Each of a walking toy's two crank axles joins one gear to two eccentrics, which carry the legs. Distances are from the axle's middle.

- The gear's PA6 hub, 4.8 mm outside, covers 8.1 mm each way. It must slide on by hand.
- An acetal eccentric fits on each end, with a 5 mm journal and a blind hole from 8.1 to 14.95 mm. Both are pushed on and must stay on; ribs of the chassis stand 0.3 to 0.5 mm beyond their outer faces. They sit half a turn apart.
- The bores of all three will be shaped to suit the shaft.
- Torque up to 107 mN·m, both ways.
- When the toy is pressed down, an eccentric takes 55 N at 12.65 mm. The bearing's centre is at 9.25 mm.
- Greased, indoor.
- 600,000 a year, two in each toy.

A round shaft would rely on friction in plastic, which creeps and lets go. A hexagon carries the torque by shape and offers positions half a turn apart, with no flat or cross hole to cut. Headed from wire, it suits 600,000 a year.

The size follows from the 4.8 mm hub. At 2.5 mm across flats the corners measure 2.9, which leaves about 0.9 mm of plastic over them. Bending is 55 N × 3.4 mm = 187 N·mm, about 115 MPa at a corner, and the torque adds some 36 MPa of shear. Both are low for the bolt steel 23MnB4, of which the shaft is made.

The length is 29.5 mm, against 29.9 between the floors of the blind holes, so the eccentrics seat on the hub and not on the shaft. Each end has 6.65 mm inside its eccentric. The ends are pointed by 0.5 mm to find the press fit. Along the axle that fit holds by friction alone, and may creep loose; the chassis ribs then keep the eccentrics on, with over 5 mm of hexagon still in each.

The model, in CadQuery:

```python
"""Crank shaft."""

import math
import cadquery as cq

HEX = 2.5
SHAFT_LEAD = 0.5
CRANK_SHAFT_L = 29.5


def shaft_outline(length):
    """Radius and height of the round that points a hexagon shaft's ends."""
    corner, end = HEX / math.sqrt(3) + 0.01, length / 2
    return [(0, -end), (corner - SHAFT_LEAD, -end), (corner, SHAFT_LEAD - end), (corner, end - SHAFT_LEAD), (corner - SHAFT_LEAD, end), (0, end)]


length = CRANK_SHAFT_L

pointed_round = (
    cq.Workplane("XZ")
    .polyline(shaft_outline(length))
    .close()
    .revolve(360, (0, 0, 0), (0, 1, 0))
)

shaft = (
    cq.Workplane("XY")
    .polygon(6, 2 * HEX / math.sqrt(3))
    .extrude(length / 2, both=True)
    .intersect(pointed_round)
)

result = shaft
```
